A camera cage tilts between two arms; this is the one without the motor. Datum is the tilt axis, with x along the arm towards the cross tube that carries it.

At the datum it holds a pin with an M4 stud and a 10 mm collar. At x = 63 it is screwed to a round aluminium plug, 28 mm across, with M2.5 threads at ±7.5 mm in both directions and a 10 mm bore that must stay open. The cage turns 2 mm away from the arm's face. A 2 mm steel dowel stands 4.5 mm proud of the cage, 11 mm from the tilt axis.

With the camera level the dowel is at 170° from x, counted anticlockwise as seen from the cage. It must run freely from 140° to 260° and be stopped within 4° beyond, so that the leads can't wind up. The tilt motor can push with 0.25 N m, and the pin carries 10 N. 2,000 a year, dry outdoor use.

The dowel reaches 4.5 - 2 = 2.5 mm past the cage's gap, so a 3 mm plate swallows it without letting it show on the far side. That makes the stop a plain slot in the arm: an arc at 11 mm radius, 3.2 mm wide. The 1.2 mm of play lets the dowel go 3.1° past each end of its range.

At the stop the motor presses with 0.25 / 0.011 = 23 N, on 2 x 2.5 mm of slot wall: under 5 MPa. G10 takes that, and is stiffer than a paper laminate of the same thickness, which keeps the cage steady. Routing from sheet suits 2,000 a year.

The arm tapers from a 46 mm round end, which gives the arc plenty of land, to 28 mm at the plug. A 20 mm hole between them saves mass. The pin's hole is 4.1 mm, and the plug's bore is carried through at 10 mm.

CAD program (build123d, mm):

```python
"""Idler arm. The tilt axis is z, and the face at z = 3 looks at the cage."""

import math
from build123d import *

CLEAR = {2: 2.2, 2.5: 2.7, 3: 3.2, 4: 4.3}  # clearance holes, ISO 273 fine
PIN_HOLE = 4.1
HUB_GAP = 22
ROLL_RISE, ROLL_FACE_Y = 10, 74  # degrees that the arm climbs from the tilt axis to the plug, with the camera level; x of the face of the motor that rolls the arms
YOKE_Y = ROLL_FACE_Y - HUB_GAP / 2
YOKE_ARM_T = 3
IDLER_ARM_D = 46
PLUG_D = 28
PLUG_BORE = 10
PLUG_BOLTS = [(x, y) for x in (-7.5, 7.5) for y in (-7.5, 7.5)]
TILT_UP, TILT_DOWN = 30, 90  # from level
TILT_STOP_R, TILT_STOP_SLOT = 11, 3.2  # the cage's dowel runs in an arc of this arm, so that the cage can't wind up its leads


def polar(radius, angle, aside=0):
    """The point at a radius and angle, moved aside to the left."""
    c, s = math.cos(math.radians(angle)), math.sin(math.radians(angle))
    return radius * c - aside * s, radius * s + aside * c


def holes(points, diameter):
    """Round holes in the current sketch."""
    with Locations(*points):
        Circle(diameter / 2, mode=Mode.SUBTRACT)


def plug_holes():
    """Where an arm of the yoke is screwed to its plug."""
    holes([(YOKE_Y, 0)], PLUG_BORE)
    holes([(YOKE_Y + x, y) for x, y in PLUG_BOLTS], CLEAR[2.5])


slope = math.degrees(math.acos((IDLER_ARM_D - PLUG_D) / 2 / YOKE_Y))
(x0, y0), (x1, y1) = polar(IDLER_ARM_D / 2, slope), polar(PLUG_D / 2, slope)
with BuildPart() as arm:
    with BuildSketch():
        with BuildLine():
            ThreePointArc((x0, y0), (-IDLER_ARM_D / 2, 0), (x0, -y0))
            Line((x0, -y0), (YOKE_Y + x1, -y1))
            ThreePointArc((YOKE_Y + x1, -y1), (YOKE_Y + PLUG_D / 2, 0), (YOKE_Y + x1, y1))
            Line((YOKE_Y + x1, y1), (x0, y0))
        make_face()
        plug_holes()
        holes([(0, 0)], PIN_HOLE)
        holes([(YOKE_Y / 2, 0)], 20)
        with BuildLine(mode=Mode.PRIVATE):
            swing = CenterArc((0, 0), TILT_STOP_R, 180 - ROLL_RISE - TILT_UP, TILT_UP + TILT_DOWN)
        SlotArc(swing, TILT_STOP_SLOT, mode=Mode.SUBTRACT)
    extrude(amount=YOKE_ARM_T)

result = arm.part
```
